Both side walls of a 250 °C oven chamber carry three upright steel hoops with insulation flush between them, and over these goes a further insulating layer, 300 a year, under an outer one 25 mm thick. From the centre of the middle hoop, the others stand 210 to front and back, the layer ends 370 to the front, level with the back of the chamber's flange, and is bounded by the rear insulation 425 to the back and by the top and bottom insulation 509 up and down. Through it pass sleeves 14 mm across at ±105 and ±315, 385 up; hexagon posts 8 across flats, reaching 50 from the hoops to the outer layer's face, at ±175 and ±245, 364 up; 3 mm pins at 430 up and down on every hoop and one at the centre; and, on the right wall only, a temperature probe with a 12 mm collar, 35 to the back and 225 down.

The hoops bring the chamber's heat right out to the face of the first insulation, so this layer must cover them without a break. One board of 795 × 1,018 mm does that, and also closes the joints between the hoops and the pieces in the bays.

Of the posts' 50 mm, the outer layer takes 25, which leaves 25 here. Ceramic fibre board bears the 250 °C of the hoops and stays flat on them.

Each hole is only a little larger than what passes it, because every gap leaks heat: 16 mm for the sleeves, 12 for the posts, which measure 9.2 over their corners, and 4 for the pins.

Sleeves, posts and pins lie alike to front and back, so one board fits both walls. Only the probe differs. I drill its 16 mm hole in every board, which saves a second part number. On the left the empty hole would lay 2 cm² of the middle hoop bare, so there I close it with a plug before the outer layer goes on. The plug is a disc cut 20 mm across from ceramic fibre blanket 25 mm thick. Squeezed into the 16 mm hole, it fills the board's whole depth and holds by its own spring. With one left wall to each oven, that makes 150 plugs a year.

The board is sawn square and drilled; no other shaping is needed.

The part in FreeCAD (millimetres):

```python
"""Side underlay, drawn lying flat from the middle hoop's centre: y runs up the wall."""

import FreeCAD as App
import Part
from FreeCAD import Vector

SIDES = (-1, 1)
T = 1.5  # sheets that carry
ROOM_D = 762
ROOM_H = 902
WALL, BACK_T = 3, 4
SHELL_H = ROOM_H + 2 * WALL
BREAK_T = 8
FLANGE_T = 6
FLANGE_BACK = T + BREAK_T + FLANGE_T
LIP_DEEP = 20
MOUTH_Y = T + BREAK_T - LIP_DEEP
BACK_Y = MOUTH_Y + ROOM_D + BACK_T
HOOP_W = 100
HOOP_H = 55
WALL_Y = (FLANGE_BACK + BACK_Y) / 2
HOOP_PITCH = (BACK_Y - FLANGE_BACK + HOOP_W) / 4
HOOPS = [HOOP_PITCH * k for k in (-1, 0, 1)]
WALL_BAYS = [HOOP_PITCH * (k - 1.5) for k in range(4)]  # each is heated
SIDE_HEATER = 820  # length of a strip
LEAD_IN, LEAD_D = 25, 14  # a loose ceramic sleeve takes the two terminal pins through the insulation
LEAD_HOLE = LEAD_D + 2
PIN_HOLE = 4
POST_HOLE = 12
POST_X = 35
POST_OFF = 21
BOARD_T = 25  # one board lies in each bay and two over bays and hoops
SIDE_PIN_SPAN = 430
PROBE_SPOT = (35, -225)  # on the left wall, which has no probe, a plug of ceramic fibre blanket fills this hole


def posts(heater, rows=(0,)):
    """Where the posts of the terminal brackets stand, on hoops or ribs in these rows."""
    return [(x + s * POST_X, lead(heater) - POST_OFF) for x in rows for s in SIDES]


def lead(heater):
    return heater / 2 - LEAD_IN


def pin_grid(rows, span):
    """Two pins on each outer hoop or rib, three on the middle one."""
    return [(x, k * span) for x in rows for k in (-1, 0, 1) if k or not x]


SIDE_PINS = pin_grid(HOOPS, SIDE_PIN_SPAN)
SIDE_LEADS = [(x, lead(SIDE_HEATER)) for x in WALL_BAYS]
SIDE_SPOTS = [*SIDE_LEADS, PROBE_SPOT], SIDE_PINS, posts(SIDE_HEATER, HOOPS[::2])  # what passes through a wall's insulation
WRAP_X = (FLANGE_BACK - WALL_Y, BACK_Y + HOOP_H - WALL_Y)  # x runs toward the back


def layer(x, y, t, spots):
    """A board over a wall's hoops."""
    board = Part.makeBox(x[1] - x[0], y, t, Vector(x[0], -y / 2, 0))
    holes = [
        Part.makeCylinder(d / 2, t + 2, Vector(px, py, -1))
        for d, starts in zip((LEAD_HOLE, PIN_HOLE, POST_HOLE), spots)
        for px, py in starts
    ]
    return board.cut(holes)


result = layer(WRAP_X, SHELL_H + 2 * HOOP_H, BOARD_T, SIDE_SPOTS)
Part.show(result)
```
